- Draws heat from a robot joint's motor board and holds the brake's solenoid. Closed, dry space.
- Datum: motor axis; angles from the cable side.
- It stands on six M3 posts on a 126 mm circle, from 30° every 60°.
- The board lies 0.8 mm above on ten bought press-in spacers, shank 4.2 mm, 4.26 over its knurl: six over the posts, four at radius/angle 31/193°, 53/218°, 53/262°, 31/287°, round the hot transistors.
- Two 3 mm dowels on the 126 circle, at 100° and 322°, locate plate and board.
- Solenoid at radius 44, 120°: pilot 9.96 x 2 mm, then an M10 nose with a nut.
- A 48 mm code disc turns in the plate's plane.
- Motor leads: sleeve 21.3 x 7.6 at radius 53, 240°.
- Cables need the room beyond x = 62; chamber 141 mm.
- Yearly need 4,000.

Every feature goes straight through, so this is a flat blank, laser cut from 5052-H32, with the locating holes reamed. The spacers' ten holes are reamed to 4.2 as well: the knurl is only 0.06 larger, and a laser can miss by 0.1. At 2.5 mm it takes the solenoid's 2 mm pilot with half a millimetre left for the nut to clamp, and gives the pressed-in spacers a grip.

The outline is a 137 mm disc, cut straight at x = 62 for the cables. A 50 mm window leaves 1 mm round the code disc.

The first dowel fits a 3.05 hole. The second has a slot, 4.2 x 3.2, that points at the first. It stops the plate from turning but takes up an error in the dowels' distance, which two round holes would not. The solenoid's hole is 10 mm, 0.04 over its pilot, because the brake pin below has to run true in it.

The model, in build123d:

```python
"""Large heat plate."""

import math
from dataclasses import dataclass
from functools import cache
from build123d import *

SLIP = 0.04  # off the diameter of a pilot or a slip seat
LEAD_IN = 0.5
HEX_HEAD = {3: (5.5, 2, 6.4, 0.5), 4: (7, 2.8, 8.2, 0.8), 6: (10, 4, 11.6, 1.6)}  # flats, height, washer, its thickness
SEAM_SCREWS = 10
SEAM_PHASE = 18  # first screw from the alignment screw
SEAM_ODD = 5  # the last screw is out of step, so that a connection goes together in one position only
SEAM_ANGLES = [SEAM_PHASE + k * 360 / SEAM_SCREWS - SEAM_ODD * (k == SEAM_SCREWS - 1) for k in range(SEAM_SCREWS)]
SPIGOT_PLAY = 0.1
MOUTH, MOUTH_ANGLE = 0.6, 30  # the bore's lead-in for the O-ring on the spigot
KEYHOLE_PLAY = 0.4
FLAT_RING_T = 1.2
SLIDE_RING_T = 1


@dataclass(frozen=True)
class Seam:
    """A keyhole connection. z = 0 is the mating face, +z the keyholed side, +x the alignment screw."""

    name: str
    radius: float
    band: float
    plate: float
    screw: int
    screw_length: int
    bolt_r: float
    pilot_r: float
    dish_r: float
    twist: float
    align_length: int

    plate_r = property(lambda s: s.radius - FLAT_RING_T - SLIDE_RING_T)
    spigot_r = property(lambda s: s.pilot_r - SPIGOT_PLAY / 2)
    mouth_r = property(lambda s: s.pilot_r + MOUTH * tan(MOUTH_ANGLE))
    keyhole_d = property(lambda s: HEX_HEAD[s.screw][2] + KEYHOLE_PLAY)
    engaged = property(lambda s: s.screw_length - s.plate - HEX_HEAD[s.screw][3])
    screws = property(lambda s: [Rot(0, 0, angle) * Pos(s.bolt_r, 0) for angle in SEAM_ANGLES])
    eyes = property(lambda s: [Rot(0, 0, s.twist) * spot for spot in s.screws])


LARGE_SEAM = Seam("Large", radius=75, band=13.5, plate=5.5, screw=6, screw_length=16, bolt_r=65.5, pilot_r=59, dish_r=56, twist=10, align_length=20)
BEARING_W = 7
BEARING_H = 6
TOOTH_START = 2.5  # flexspline and wave generator behind the gear's output face
GEAR_SCREWS, FLANGE_SCREWS = 12, 16
CLIP_PLAY = 0.1  # on the width of a DIN 471 groove
RETAINER_T = 0.8
BEARING_LIP, BEARING_LIP_T = 1.8, 2  # the shoulder behind the motor's front bearing
SHAFT_SEAL_W = 5
SEAL_RELIEF = 0.1
AXLE_WALL = 1.5
AXLE_STOP = 1.5
FELT_GAP = 1.35
HUB_LENGTH = 17  # the bulkhead's hub, which reaches into the flexspline
CARRIER_T = 6
BRAKE_SEAT = 6.5
FRICTION_T = 1.5
BRAKE_RING_T = 2
LINING_T = 0.5
GLUE_LINE = 0.05
SHIM_T = 0.5
LOBE_PLAY = 0.6
SLEEVE_GAP = 1.1  # the least room between the lobes' tips and the sleeve round the motor's leads
BRAKE_SPRING_H = 1.2
SHAFT_END = 19.4
LOWER_POST, HEAT_PLATE_T, BOARD_T = 12, 2.5, 1.6
PAD_GAP = 0.8
DECK_DOWEL_HOLE = 3.05
DECK_DOWEL_ANGLES = (100, 322)
DECK_DOWEL_SLOT = (4.2, 3.2)  # the heat plate takes the second dowel in a slot that points at the first
SPACER_SHANK_D = 4.2
READER_T = 1
READER_GAP = 0.6
LINE_PITCH = 0.08  # what the optical reader is made for: each disc has as many lines as its track takes
RING_W = 6.5
RING_T = 6
RING_SHOULDER = 0.5
PIN_D = 5
SOLENOID_NOSE_D = 10
SOLENOID_ANGLE = 120
BRAKE_PLUG_ANGLE = 162
THERMISTOR_ANGLE = 198
MOTOR_ANGLE = 240
DATA_D = 2.4
TERMINAL_H = 10
TERMINAL_PITCH = 7.5
LUG_L = 11
LUG_BARREL_D = 3.6
LUG_Z = TERMINAL_H + LUG_BARREL_D / 2  # the wire over the board
STRAP_EYE = 9
DOCK_LUGS = (((4.5, -2.5), -26), ((10, 0.8), -4))  # mouth and heading of the red and the black lug, from the tie: red is too short for black's pillar
DOCK_DATA_TURN, DATA_BEND, PHASE_SPLAY = 30, 8, 10


@dataclass(frozen=True)
class Plug:
    """A keyed, locking wire-to-board connector, to its series' sizes. The row of pins lies along y."""

    name: str
    series: str
    ways: int
    pitch: float
    amps: int
    header: tuple
    mated: float
    hole: float
    latch: float = 0  # how far it stands out; without one the plug snaps in by its ribs


THERMISTOR_PLUG = Plug("Thermistor", "JST ZH", ways=2, pitch=1.5, amps=1, header=(3.5, 4.5, 4.5), mated=5.6, hole=0.7)
BRAKE_PLUG = Plug("Brake", "JST PH", ways=2, pitch=2, amps=2, header=(4.5, 5.9, 6), mated=8, hole=0.8)
MOTOR_PLUG = Plug("Small motor", "Molex Nano-Fit", ways=3, pitch=2.5, amps=8, header=(3.5, 8.4, 9.8), mated=15.6, hole=1.2, latch=2.9)


@dataclass(frozen=True)
class Bus:
    """A gauge of the 48 V harness: red and black wire and the data cable, bunched. Its two lugs (6 wide) and its data plug (6.4 over the corners)
    are staggered, and pass the narrowest axle's bushes (8) one behind the other."""

    name: str
    wire_d: float
    amps: int
    bend: float

    lay_r = property(lambda b: (max(b.wire_d, DATA_D) + 0.1) / math.sqrt(3))  # from the bunch's middle to each wire's
    bunch_r = property(lambda b: b.lay_r + max(b.wire_d, DATA_D) / 2)
    level = property(lambda b: LUG_Z + b.lay_r / 2)  # the bunch in its tie, over the board


ARM_BUS = Bus("Large bus", wire_d=2.8, amps=30, bend=11)


@dataclass(frozen=True)
class Dock:
    """Where a harness ends on a board: its tie takes pull and twist, and behind it the wires fan out to two pillars and a socket.
    The two ends of a harness are of opposite hand."""

    bus: Bus
    place: Location  # on the board under the tie, +x toward the lugs
    hand: int

    post = property(lambda d: d.place * Pos(0, -d.hand * STRAP_EYE))
    tie = property(lambda d: d.post * Location((0, 0, TERMINAL_H), 90 * d.hand))
    terminals = property(lambda d: [d.place * Location((x, d.hand * y), d.hand * turn) * Pos(LUG_L, 0) for (x, y), turn in DOCK_LUGS])
    data_turn = property(lambda d: d.place * Location((0, d.hand * (d.bus.lay_r * cos(30) + DATA_BEND)), d.hand * DOCK_DATA_TURN) * Pos(0, -d.hand * DATA_BEND))
    socket = property(lambda d: d.data_turn * Pos(DATA_BEND, 0))


LID_FLOOR = 2
LID_GAP = 0.8


def tan(angle):
    return math.tan(math.radians(angle))


def cos(angle):
    return math.cos(math.radians(angle))


def polar(r, angle, z=0):
    return Vector(r * cos(angle), r * cos(angle - 90), z)


@dataclass(frozen=True)
class Module:
    """A joint module. z = 0 is its output face, +z the lid, +x the side port."""

    seam: Seam
    port_z: float
    port_x: float
    crotch: float
    rim: float  # the lid's seat above the port's axis
    slope: float
    lid_h: float
    lid_tilt: float
    lid_edge: float
    lid_crown: float
    post_r: float
    post_angles: tuple
    lid_wall: float
    lid_screw: int
    wall: float
    seal_w: float
    web: float
    gear_size: int
    pitch_r: float
    ring_r: float
    ring_w: float
    race_r: float
    roller: float
    race_w: float
    hat_t: float
    gear_r: float
    cam_w: float
    gear_screw: int
    gear_bolt_r: float
    gear_screw_length: int
    flange_bolt_r: float
    flange_screw_length: int
    bulkhead: float
    stator_r: float
    air_r: float
    stack: float
    end_turn: float
    journal_r: float
    key: tuple  # width, length, depth in the shaft
    clip_t: float
    clip_w: float
    clip_groove: float
    waves: int
    preload: int  # N on the motor's bearings
    brake_springs: int  # nested
    brake_load: int  # N, of each
    brake_strip: float
    axle_r: float
    axle_seat: float
    pole_pairs: int  # of the code ring's master track; its second track has one less
    pole_w: float
    carrier_angles: tuple
    pin_r: float
    deck_r: float
    port_bus: Bus
    axle_bus: Bus
    port_run: tuple  # heading of the harness from its riser to its dock, and that dock's hand
    axle_run: float
    pad_span: tuple  # the sector in which the bridges lie
    pad_screws: tuple  # radius and angle of each
    lead_pitch: float
    lead_d: float
    amps: int
    rated: int
    peak: int
    speed: int

    name = property(lambda m: m.seam.name)
    radius = property(lambda m: m.seam.radius)
    chamber_r = property(lambda m: m.radius - m.wall)
    seal_r = property(lambda m: m.gear_r + 0.5)
    gear_z = property(lambda m: m.seam.band + m.seal_w + 1)
    gear_length = property(lambda m: m.ring_w + m.race_w + m.hat_t)
    gear_back = property(lambda m: m.gear_z + m.gear_length)
    gear_grip = property(lambda m: m.race_w + m.hat_t - 0.5)
    gear_pilot_r = property(lambda m: m.pitch_r + 0.5)
    gear_holes = property(lambda m: PolarLocations(m.gear_bolt_r, GEAR_SCREWS, 180 / GEAR_SCREWS))
    flange_holes = property(lambda m: PolarLocations(m.flange_bolt_r, FLANGE_SCREWS, 180 / FLANGE_SCREWS))
    motor_z = property(lambda m: m.gear_back + m.bulkhead)
    stack_z = property(lambda m: m.motor_z + 1 + m.end_turn)
    carrier_z = property(lambda m: m.stack_z + m.stack + m.end_turn + 1)
    carrier_bolt_r = property(lambda m: (m.stator_r + m.chamber_r) / 2 - 0.25)
    bearing_r = property(lambda m: m.journal_r + BEARING_H)
    bearing_z = property(lambda m: m.motor_z - BEARING_LIP_T - BEARING_W)
    retainer_z = property(lambda m: m.bearing_z - RETAINER_T - CLIP_PLAY)  # where the grooves begin
    lip_r = property(lambda m: m.bearing_r - BEARING_LIP)
    hub_z = property(lambda m: m.motor_z - HUB_LENGTH)
    shaft_seal_r = property(lambda m: m.bearing_r + 1.5)
    shaft_seal_z = property(lambda m: m.hub_z + LEAD_IN + SHAFT_SEAL_W)
    seal_land_r = property(lambda m: m.journal_r - SEAL_RELIEF / 2)
    ball_circle_r = property(lambda m: m.journal_r + BEARING_H / 2)
    hub_r = property(lambda m: m.bearing_r + 4)
    seat_r = property(lambda m: m.journal_r - 1)  # wave generator, brake ring and encoder disc
    recess_z = property(lambda m: m.gear_z - 0.4 * m.web)  # in the output flange, for the motor shaft's nose
    nose_z = property(lambda m: m.recess_z + FELT_GAP)
    felt_bore_r = property(lambda m: m.axle_r - 0.25)
    felt_r = property(lambda m: m.seat_r + 2)
    rotor_seat_r = property(lambda m: m.journal_r + 1.75)
    cam_z = property(lambda m: m.gear_z + TOOTH_START)
    shaft_end = property(lambda m: m.carrier_z + SHAFT_END)
    brake_z = property(lambda m: m.carrier_z + BRAKE_SEAT + FRICTION_T + GLUE_LINE + LINING_T)
    brake_spring_z = property(lambda m: m.brake_z + BRAKE_RING_T + LINING_T + GLUE_LINE + FRICTION_T)
    shim_z = property(lambda m: m.brake_spring_z + BRAKE_SPRING_H + (m.brake_springs - 1) * m.brake_strip)
    brake_clip_z = property(lambda m: m.shim_z + SHIM_T)
    dowels = property(lambda m: [polar(m.post_r, angle) for angle in DECK_DOWEL_ANGLES])
    plate_z = property(lambda m: m.carrier_z + CARRIER_T + LOWER_POST)
    window_r = property(lambda m: m.journal_r + 7.5)  # in the heat plate, round the code disc
    posts = property(lambda m: [polar(m.post_r, angle) for angle in m.post_angles])
    board_screws = property(lambda m: [polar(*spot) for spot in m.pad_screws])
    board_z = property(lambda m: m.plate_z + HEAT_PLATE_T + PAD_GAP)
    board_top = property(lambda m: m.board_z + BOARD_T)
    axle_z = property(lambda m: m.recess_z - m.axle_seat)
    axle_bore_r = property(lambda m: m.axle_r - AXLE_WALL)
    boss_z = property(lambda m: m.axle_z - AXLE_STOP)
    code_ring_z = property(lambda m: m.board_top + READER_T + READER_GAP)
    ring_bore_r = property(lambda m: m.axle_r - RING_SHOULDER)
    ring_seat_r = property(lambda m: m.ring_bore_r - SLIP / 2)
    axle_length = property(lambda m: round(m.code_ring_z + RING_T - m.axle_z, 1))
    optical_r = property(lambda m: m.journal_r + 4.5)
    lines = property(lambda m: round(2 * math.pi * m.optical_r / LINE_PITCH))
    magnetic_r = property(lambda m: m.pole_pairs * m.pole_w / math.pi)
    chord_x = property(lambda m: m.stator_r + 2)  # carrier, plate and board are cut back to here for the wires
    riser_x = property(lambda m: (m.chord_x + m.chamber_r) / 2)
    port_dock = property(lambda m: Dock(m.port_bus, Location((m.riser_x, 0), m.port_run[0]) * Pos(m.port_bus.bend, 0), m.port_run[1]))
    axle_dock = property(lambda m: Dock(m.axle_bus, Rot(0, 0, m.axle_run) * Pos(m.axle_r + RING_W + 2, 0), -1))
    lobe_r = property(lambda m: m.pin_r - PIN_D / 2 - LOBE_PLAY)
    lead_r = property(lambda m: max(m.stator_r - 4.5 - m.lead_pitch / 2, m.lobe_r + SLEEVE_GAP + m.lead_slot[1] / 2))
    lead_bend = property(lambda m: 3.25 * m.lead_d)
    plugged = property(lambda m: m.amps <= MOTOR_PLUG.amps)  # the larger motors' leads end in lugs
    motor_socket = property(lambda m: Rot(0, 0, MOTOR_ANGLE) * Pos(m.lead_r - 2 * m.lead_bend, 0))
    phase_terminals = property(lambda m: [] if m.plugged else [Rot(0, 0, MOTOR_ANGLE) * Location((m.lead_r - m.lead_bend - LUG_L, k * TERMINAL_PITCH), 180 - k * PHASE_SPLAY) for k in (-1, 0, 1)])
    rim_plug_r = property(lambda m: m.deck_r - 9)
    rim_sockets = property(lambda m: [(plug, Rot(0, 0, angle) * Pos(m.rim_plug_r, 0)) for plug, angle in ((BRAKE_PLUG, BRAKE_PLUG_ANGLE), (THERMISTOR_PLUG, THERMISTOR_ANGLE))])
    lead_slot = property(lambda m: (4 * m.lead_pitch + 1, max(m.lead_pitch + 2.5, 7)))  # the motor's plug or lugs pass through
    lid_z = property(lambda m: m.port_z + m.rim + LID_GAP / cos(m.slope))

    def post_length(self, angle):
        """The standoff between board and lid, in whole millimetres."""
        floor = self.lid_z + self.lid_h - self.lid_crown - 3.5 + polar(self.post_r, angle).X * tan(self.lid_tilt)
        return round(floor - LID_FLOOR - self.board_top)


LARGE = Module(
    LARGE_SEAM, port_z=94, port_x=82, crotch=5, rim=54, slope=18,
    lid_h=31, lid_tilt=5, lid_edge=11, lid_crown=3, post_r=63, post_angles=(30, 90, 150, 210, 270, 330), lid_wall=3, lid_screw=8,
    wall=4.5, seal_w=6, web=7,
    gear_size=32, pitch_r=40.5, ring_r=55, ring_w=15, race_r=54, roller=5, race_w=24, hat_t=3, gear_r=70, cam_w=13,
    gear_screw=5, gear_bolt_r=65, gear_screw_length=35, flange_bolt_r=50, flange_screw_length=16,
    bulkhead=6, stator_r=60, air_r=38, stack=34, end_turn=5.5, journal_r=17.5, key=(4, 10, 2.5), axle_r=11, axle_seat=15, pole_pairs=32, pole_w=1.5,
    clip_t=1.5, clip_w=3.7, clip_groove=0.85, waves=4, preload=130, brake_springs=3, brake_load=100, brake_strip=0.4,
    carrier_angles=(60, 135, 225, 300), pin_r=44, deck_r=68.5, port_bus=ARM_BUS, axle_bus=ARM_BUS, port_run=(190, 1), axle_run=35,
    pad_span=(193, 287), pad_screws=((31, 193), (53, 218), (53, 262), (31, 287)), lead_pitch=5.08, lead_d=2.8,
    amps=30, rated=260, peak=330, speed=120)


def deck(m, centre_r, solenoid_d, post_d=3.2):
    """The outline that heat plate and board share."""
    with BuildSketch() as sketch:
        Circle(m.deck_r)
        split(bisect_by=Plane.YZ.offset(m.chord_x), keep=Keep.BOTTOM)
        Circle(centre_r, mode=Mode.SUBTRACT)
        with Locations(*m.posts, *m.board_screws):
            Circle(post_d / 2, mode=Mode.SUBTRACT)
        with Locations(*m.dowels):
            Circle(DECK_DOWEL_HOLE / 2, mode=Mode.SUBTRACT)
        with Locations(polar(m.pin_r, SOLENOID_ANGLE)):
            Circle(solenoid_d / 2, mode=Mode.SUBTRACT)
        with Locations(polar(m.lead_r, MOTOR_ANGLE)):
            SlotOverall(*m.lead_slot, rotation=MOTOR_ANGLE + 90, mode=Mode.SUBTRACT)
    return sketch.sketch


@cache
def make_heat_plate(m):
    first, second = m.dowels
    with BuildPart() as plate:
        extrude(deck(m, m.window_r, SOLENOID_NOSE_D, SPACER_SHANK_D), HEAT_PLATE_T)
        with BuildSketch(Plane(second, x_dir=second - first, z_dir=Z)):
            SlotOverall(*DECK_DOWEL_SLOT)
        extrude(amount=HEAT_PLATE_T, mode=Mode.SUBTRACT)
    return plate.part


Z = Vector(0, 0, 1)

result = make_heat_plate(LARGE)
```
